The lid of our coating chamber comes off at every target change, and needs a seat on top of the shell. We make 20 chambers a year.

The shell is a cylinder, Ø381 outside and Ø373 inside. The lid is Ø450 × 21 mm with a flat underside. Five claws hold it at uneven angles. They grip 39 mm over lid and seat together, and each has a tooth that needs a recess 2 mm deep, between 218 and 222 mm from the axis. The seal is an FKM O-ring, 390 mm inside and 5 mm thick, which should stay put while the lid is off. Two Ø10 dowels guide the lid, which must fit in one position only.

Air presses the lid down with 0.1 × π/4 × 390² = 12 kN. When the chamber is vented, it may push up with 0.02 × π/4 × 390² = 2.4 kN, or 480 N a claw. Inside is high vacuum, baked at 120 °C.

This is a ring of Ø450 / Ø373 × 18 mm: flush with the shell's bore, as wide as the lid, and as thick as the claws' grip allows, 39 − 21.

The O-ring's groove is in the upper face, so the ring stays lying there when the lid is lifted. Its inner wall is Ø390, because air pushes the ring inward against it. It is 3.75 mm deep, which squeezes the 5 mm cord by 25%, and 6.5 mm wide, which leaves the rubber room to spread.

The dowel holes are blind, 12 mm deep, and lie outside the seal at a radius of 210. They stand at 20° and 220°, not opposite each other, so the lid cannot go on turned round.

Underneath, a groove from Ø435 to Ø445, 2 mm deep, takes the claws' teeth. As it runs all the way round, it is turned, and the claws may stand at any angle. The rim is turned from a rolled 304L ring and welded to the shell.

The part in CadQuery (millimetres):

```python
"""Chamber rim."""

import math
import cadquery as cq


def sin(angle):
    return math.sin(math.radians(angle))


def cos(angle):
    return math.cos(math.radians(angle))


def polar(r, angle):
    return (r * cos(angle), r * sin(angle))


SHELL_D, SHELL_WALL = 381, 4
SHELL_BORE = SHELL_D - 2 * SHELL_WALL
RIM_D = 450
RIM_T = 18
RIM_EDGE = 1.5
CLAW_GROOVE, CLAW_DEPTH = (RIM_D - 15, RIM_D - 5), 2
LID_RING = (390, 5)
LID_DOWELS = [polar(210, angle) for angle in (20, 220)]
LID_DOWEL_D = 10
LID_DOWEL_SEAT = 11


def ring_groove(ring, squeeze=0.25):
    """A face groove for an O-ring (bore, cord); the ring lies against its inner wall."""
    bore, cord = ring
    return (
        cq.Workplane("XY")
        .circle(bore / 2 + 1.3 * cord)
        .circle(bore / 2)
        .extrude((squeeze - 1) * cord)
    )


# A turned ring with broken outer edges
rim = (
    cq.Workplane("XY")
    .circle(RIM_D / 2)
    .extrude(-RIM_T)
    .edges("%CIRCLE")
    .chamfer(RIM_EDGE)
    .cut(cq.Workplane("XY").circle(SHELL_BORE / 2).extrude(-RIM_T))
)

dowel_holes = (
    cq.Workplane("XY")
    .pushPoints(LID_DOWELS)
    .circle(LID_DOWEL_D / 2)
    .extrude(-LID_DOWEL_SEAT - 1)
)

claw_groove = (
    cq.Workplane("XY", origin=(0, 0, -RIM_T))
    .circle(CLAW_GROOVE[1] / 2)
    .circle(CLAW_GROOVE[0] / 2)
    .extrude(CLAW_DEPTH)
)

result = rim.cut(ring_groove(LID_RING)).cut(dowel_holes).cut(claw_groove)
```
